Slag and offcuts must be kept away from a drive pinion that runs along a rack on a cutting machine, and so must fingers; the part carries no load during cutting but will be knocked. One guard in three also stops a carriage at either end of its travel: its side runs on to a rubber buffer 20 mm across, centred 37 mm from the axis, away from the rack, and 35 mm below the slide, with up to 1000 N from the drive. Heights count from the underside of the slide that carries the pinion, and distances from the pinion's axis: the teeth, 44 mm over their tips, lie 27 to 46 mm below, the rack's tips are 17.8 mm away on one side with the teeth in mesh, and a fixed surface lies 53 mm below. On the side away from the rack the slide ends in a flat face at 44 mm, 12 mm high, with two M5 threads 18 mm either side of the axis and 6 mm up; 300 are needed a year.

The side towards the rack has to stay open, and the underside is close to the fixed surface, so a U-shaped guard does the job. I fold it from 5 mm S235 and blacken it. That thickness keeps the two free legs stiff, although the guard hangs from one edge.

It also has to take the buffer, which bears on a leg 9.5 mm from the middle of the back's thickness. Even if only the 18 mm of the leg's height that the buffer touches carries the 1000 N, the bending stress is 9500 / (18 x 5² / 6) = 127 MPa, against a yield of 235. The two screws sit 41 mm higher and 36 mm apart, and take about 1.2 kN each, which M5 bears easily. A harder blow may bend the leg, but it has 8 mm to go before it meets the teeth.

The U is 70 mm wide outside and 60 inside, which leaves 8 mm beside the tooth tips. Its legs end 13 mm past the axis towards the rack. They stand 4.8 mm from the rack's tips with the teeth in mesh.

It reaches from 1 to 43 mm below the slide. The lowest 3 mm of the teeth stay uncovered, in exchange for 10 mm of air above the fixed surface.

A tab rises from the back and lies flat on the slide's face, with two 5.5 mm holes for the screws. It is 48 mm wide, just inside the 50 mm of flat between the bends, so folding doesn't distort it.

The model, in CadQuery:

```python
"""Pinion guard."""

import cadquery as cq

BOTH = (-1, 1)
CLEAR = {3: 3.4, 4: 4.5, 5: 5.5, 6: 6.6, 8: 9, 10: 11}  # clearance holes, ISO 273
SLIDE_W = 88
SLIDE_T = 12
GUARD_W, GUARD_T, GUARD_TIP, GUARD_ZS, GUARD_TAB, GUARD_SCREW_Y = 70, 5, -13, (-43, -1), 48, 18


def rounded(length, width, r):
    """A block from the guard's open end to its back, with the two upright back edges rounded."""
    return (
        cq.Workplane("XY", origin=(GUARD_TIP, 0, low))
        .box(length, width, high - low, centered=(False, True, False))
        .edges("|Z and >X")
        .fillet(r)
    )


back, (low, high) = SLIDE_W / 2 + GUARD_T, GUARD_ZS

guard = rounded(back - GUARD_TIP, GUARD_W, 2 * GUARD_T).cut(
    rounded(back - GUARD_T - GUARD_TIP, GUARD_W - 2 * GUARD_T, GUARD_T)
)
tab = cq.Workplane("XY", origin=(SLIDE_W / 2, 0, high)).box(
    GUARD_T, GUARD_TAB, SLIDE_T - high, centered=(False, True, False)
)

result = (
    guard.union(tab)
    .copyWorkplane(cq.Workplane("YZ", origin=(back, 0, SLIDE_T / 2)))
    .pushPoints([(s * GUARD_SCREW_Y, 0) for s in BOTH])
    .hole(CLEAR[5], GUARD_T)
)
```
